A delivery robot's lower door twists when someone leans on its free corner, and we need a stiffener inside it. The door's inner panel is 2 mm aluminium sheet with a flange along top and bottom. The flanges are 239 mm apart inside and reach 22 mm forward from the sheet. The hinge line is upright. The panel's free edge is 293 mm from it.

The worst case is 75 N on the lower free corner while the upper one is locked, a twist of 22 N m about the upright. The corner should give no more than 5 mm. Bosses of the outer skin come through at 33 and 257 mm from the hinge line, so keep between them. Each flange has a 7 mm hole, 217 mm from the hinge line, for pretreatment liquid to drain. The panel is powder coated afterwards with the stiffener in it. We need 1,500 a year.

Twist is resisted by a closed section, and the flat sheet offers almost none: 293 mm of 2 mm sheet has a torsion constant of about 800 mm⁴. A rectangular tube of 40 x 15 x 2 mm has 4 x 494² x 2 / 102 = 19,100 mm⁴. With 22 N m over 239 mm it turns 0.0106 rad, which moves the corner 3.1 mm.

The 15 mm depth leaves a margin of flange before and behind the tube for the weld. Its length is exactly the 239 mm between the flanges, so it is sawn square from stock 6061-T6 tube and needs no other work. That alloy welds well to the panel's aluminium.

The ends stay open. Each meets a flange's 7 mm hole, which vents the tube during welding and drains it before coating.

The part in OpenSCAD (millimetres):

```openscad
// Lower brace. The origin is the middle of its lower end, which stands on the
// lower flange 217 mm from the hinge line and 11 mm forward of the sheet; x runs
// toward the free edge and z up.

$fn = 96;

FLOOR_Z = [388, 694];  // top of each bay's floor plate, the lower bay first
DRIVE_Z = [641, 875];  // underside of each bay's drive deck
DOOR_PANEL_T = 2;
DOOR_DROP = 9;
BRACE = [40, 15, 2, 0.5];  // width, depth, wall, corner radius

function panel_height(bay) = DRIVE_Z[bay] - DOOR_DROP - FLOOR_Z[bay] - 1;

bay = 0;

width = BRACE[0];
depth = BRACE[1];
wall = BRACE[2];
corner = BRACE[3];

module rounded_rectangle(width, depth, r) {
    offset(r = r)
        square([width - 2 * r, depth - 2 * r], center = true);
}

linear_extrude(height = panel_height(bay) - 2 * DOOR_PANEL_T)
    difference() {
        rounded_rectangle(width, depth, corner);
        square([width - 2 * wall, depth - 2 * wall], center = true);
    }
```
